Design the upright that takes a tractor's top link on a mounted weeder. Two stand side by side, 66 mm apart inside, with the link's end between them. Measure from the centre of the cross beam's section: the link pin, 25.4 mm, lies 115 ahead and 350 above.

The beam is a square tube, 100 × 100, wall 8, corner radius 16. Its wall must not be bent out of plane. A cover sheet lies on its top, from the rear edge to 3 behind the centre, and needs that strip free. A shaft shield lies 82 below the centre, and from 80 ahead of the centre it rises forward at 20°; stay above it.

Lifted, the link pulls forward with 10.7 kN, shared by the pair, and with 27 kN on a road bump. Expect mud and washing. We need 80 a year.

The pull acts 350 above the beam's centre, so the joint to the tube matters more than the pin. A plate standing on the tube's top would bend an 8 mm wall. I let the tube pass through the plate instead, in a 102 square opening, and weld round it. A 100 tube may measure 100.8 and would jam in an opening of 100.4; the weld bridges the gap of about 1 on each side. The collar is 29 wide behind and below. Over the top it covers only the front part, which leaves the cover's strip free. Its foot ends 80 below the beam's centre, above the shield.

The plate is 15 mm S355, laser cut flat: opening, pin hole and outline come in one cut, with no machining. Just above the beam it is about 141 wide, but 52 of that stand over the tube's top wall, which must not bend. Only the 89 ahead of the opening run on down the collar and count. Half the pull bends them there with 5.35 kN × 0.297 m = 1.6 kN·m, or 80 MPa; a bump makes that about 200, below the yield of 355. A front edge straight from the pin to the foot would leave only 61 there, and a bump would give about 430 MPa. So the edge stands 140 ahead of the beam's centre at the height of the beam's top, and tapers from there to the foot.

Toward the pin it tapers to a radius of 34. The 25.8 hole keeps 21 of metal round it and lets a 25.4 pin in by hand.

The part in CadQuery (millimetres):

```python
"""Mast plate. Its foot is a collar that is welded round the top beam, so that the tube's walls take the top link's pull in their planes.

y points forward and z up; the centre of the beam's section lies at y = 1125, z = 815."""

from math import acos, atan2, cos, degrees, dist, radians, sin
import cadquery as cq


def polar(origin, radius, angle):
    return origin[0] + radius * cos(radians(angle)), origin[1] + radius * sin(radians(angle))


DECK_Z = 865  # top of the cross beams
FRONT_FACE = 1175
MAIN_BEAM = 100
MAIN_Y, LOW_BEAM_Z = FRONT_FACE - MAIN_BEAM / 2, 555
HITCH_Y = 1240
HITCH_T = 15
TOP_LINK_Z = LOW_BEAM_Z + 610
TOP_PIN_D = 25.4
COLLAR = 30


def tangent(a, b):
    """The ends of the belt's straight run from circle a to circle b (u, v, radius), taken counter-clockwise."""
    turn = degrees(atan2(b[1] - a[1], b[0] - a[0]) - acos((a[2] - b[2]) / dist(a[:2], b[:2])))
    return polar(a, a[2], turn), polar(b, b[2], turn)


TOP_TUBE = (MAIN_BEAM, MAIN_BEAM, 8, 16)

rear, foot = FRONT_FACE - MAIN_BEAM - COLLAR, DECK_Z - MAIN_BEAM - COLLAR
collar_top = DECK_Z - 12

# the third circle holds the front edge 140 ahead of the beam's centre, where the pull bends the plate most
circles = [(1150, DECK_Z - 10, 28), (1190, foot + 35, 35), (MAIN_Y + 105, DECK_Z, 35), (HITCH_Y, TOP_LINK_Z, 34)]
low_start, low_end = tangent(circles[1], circles[2])
front_start, front_end = tangent(circles[2], circles[3])
back_start, back_end = tangent(circles[3], circles[0])

plate = (
    cq.Workplane("YZ")
    .moveTo(rear + 25, foot)
    .lineTo(1190, foot)
    .tangentArcPoint(low_start, relative=False)
    .lineTo(*low_end)
    .tangentArcPoint(front_start, relative=False)
    .lineTo(*front_end)
    .tangentArcPoint(back_start, relative=False)
    .lineTo(*back_end)
    .lineTo(back_end[0], collar_top)  # this corner falls within the tube's opening
    .lineTo(rear + 15, collar_top)
    .tangentArcPoint((rear, collar_top - 15), relative=False)
    .lineTo(rear, foot + 25)
    .tangentArcPoint((rear + 25, foot), relative=False)
    .close()
    .moveTo(HITCH_Y, TOP_LINK_Z)
    .circle((TOP_PIN_D + 0.4) / 2)
    .extrude(HITCH_T)
)

tube = (
    cq.Workplane("YZ", origin=(0, MAIN_Y, DECK_Z - MAIN_BEAM / 2))
    .rect(MAIN_BEAM + 2, MAIN_BEAM + 2)  # the tube may measure 100.8
    .extrude(HITCH_T)
    .edges("|X")
    .fillet(TOP_TUBE[3])
)

result = plate.cut(tube)
```
